Inside a small drone's fuselage, with its rear face 620 mm behind the nose, a part must tie the battery tray and two guide rails to the shell while a battery pack, 82 wide and 59 high with 10 mm corners, slides through lengthwise with its underside at z = -49.5. From the fuselage axis (x across, z up), the shell's inside is a superellipse of exponent 2.36, 70.8 in half width and 64.1 deep; the tray is 56 x 4 with its top at z = -50, the rails are 4 thick at z = -33 and reach from x = 42 to 51 on each side, two upright beams stand outboard of x = 58 from z = 0 up, a deck lies with its underside at z = 17, and two 4.5 mm power leads pass at x = -53, z = -17. A hard landing puts about 160 N on it through the tray; 120 are needed a year.

The part has to hold several flat pieces in line and leave a tunnel in the middle, so a flat frame across the fuselage does it. I cut it by laser from 2 mm phenolic laminate, which is stiff, bonds well with epoxy and doesn't conduct next to battery leads.

The tunnel is 86 x 63 mm, 2 mm clear of the pack all round. Slots for tray and rails open into it, each with 0.15 mm for glue on every side. The landing load bears on 56 x 2 mm of slot floor, only 1.4 MPa, and 9.8 mm of frame remains below its middle.

A strip a little over 5 mm high closes the frame above the pack and ends just under the deck. Above the axis the sides are cut back to let the beams pass. The power leads get a 13 mm hole, which leaves 3.5 mm to the tunnel.

The part in CadQuery (millimetres):

```python
"""Battery frame, drawn flat: x to the right and y up from the fuselage axis (the brief's z), z forward from the rear face."""

import math
import cadquery as cq

GLUE = 0.15
FRAME_T = 2
BEAM_T = 4
HULL = ((268, 80, 80, 80, 2), (470, 74, 69, 79, 2.3), (720, 69, 63, 73, 2.3), (890, 58, 58, 58, 2))
SHELL = 1
LINING = SHELL + GLUE
BATTERY_FRAME_Y = 620
TRAY_W = 56
TRAY_TOP = -50
DECK_TOP = 19
DECK_W = 116
WAY_X = 53
WAY_Z = -17
WAY_D = 13
PACK_W = 82
PACK_H = 59
PACK_R = 10
PACK_PLAY = 2
TAPE_T = 0.5
PACK_Z = TRAY_TOP + TAPE_T
RAIL_X = PACK_W / 2 + 1
RAIL_W = 9
RAIL_Z = -33


def polar(radius, degrees):
    return radius * math.cos(math.radians(degrees)), radius * math.sin(math.radians(degrees))


def steps(start, end, count):
    return [start + (end - start) * k / count for k in range(count + 1)]


def fair(rows, y):
    """The other values of the rows at y, on the fair curve through them."""
    weights = [math.prod((y - other[0]) / (row[0] - other[0]) for other in rows if other is not row) for row in rows]
    return [sum(w * row[k] for w, row in zip(weights, rows)) for k in range(1, len(rows[0]))]


def belly_point(y, angle, inset=0):
    """The angle counts from the right side toward the belly."""
    half, belly, _, fullness = fair(HULL, y)
    c, s = polar(1, angle)
    reach = (abs(c) ** fullness + abs(s) ** fullness) ** (-1 / fullness)
    return (half - inset) * reach * c, -(belly - inset) * reach * s


def belly_line(y, inset=0):
    return [belly_point(y, angle, inset) for angle in steps(0, 180, 18)]


TRAY_SLOT = TRAY_TOP - BEAM_T / 2
UNDER_DECK = DECK_TOP - FRAME_T - GLUE

# The section inside the shells, narrowed between the cheeks and cut off under the deck
belly = belly_line(BATTERY_FRAME_Y, LINING)
frame = (
    cq.Workplane("XY")
    .spline(belly, parameters=steps(0, 1, len(belly) - 1))
    .lineTo(-DECK_W / 2, 0)
    .lineTo(-DECK_W / 2, UNDER_DECK)
    .lineTo(DECK_W / 2, UNDER_DECK)
    .lineTo(DECK_W / 2, 0)
    .close()
    .extrude(FRAME_T)
)

# The way through for the battery pack
tunnel = (
    cq.Workplane("XY", origin=(0, PACK_Z + PACK_H / 2, 0))
    .rect(PACK_W + 2 * PACK_PLAY, PACK_H + 2 * PACK_PLAY)
    .extrude(FRAME_T)
    .edges("|Z")
    .fillet(PACK_R)
)

# Slots for the tray and the rails, and the power way
result = (
    frame.cut(tunnel)
    .moveTo(0, TRAY_SLOT)
    .rect(TRAY_W + 2 * GLUE, BEAM_T + 2 * GLUE)
    .cutThruAll()
    .moveTo(0, RAIL_Z)
    .rect(2 * (RAIL_X + RAIL_W) + 2 * GLUE, BEAM_T + 2 * GLUE)
    .cutThruAll()
    .moveTo(-WAY_X, WAY_Z)
    .circle(WAY_D / 2)
    .cutThruAll()
)
```
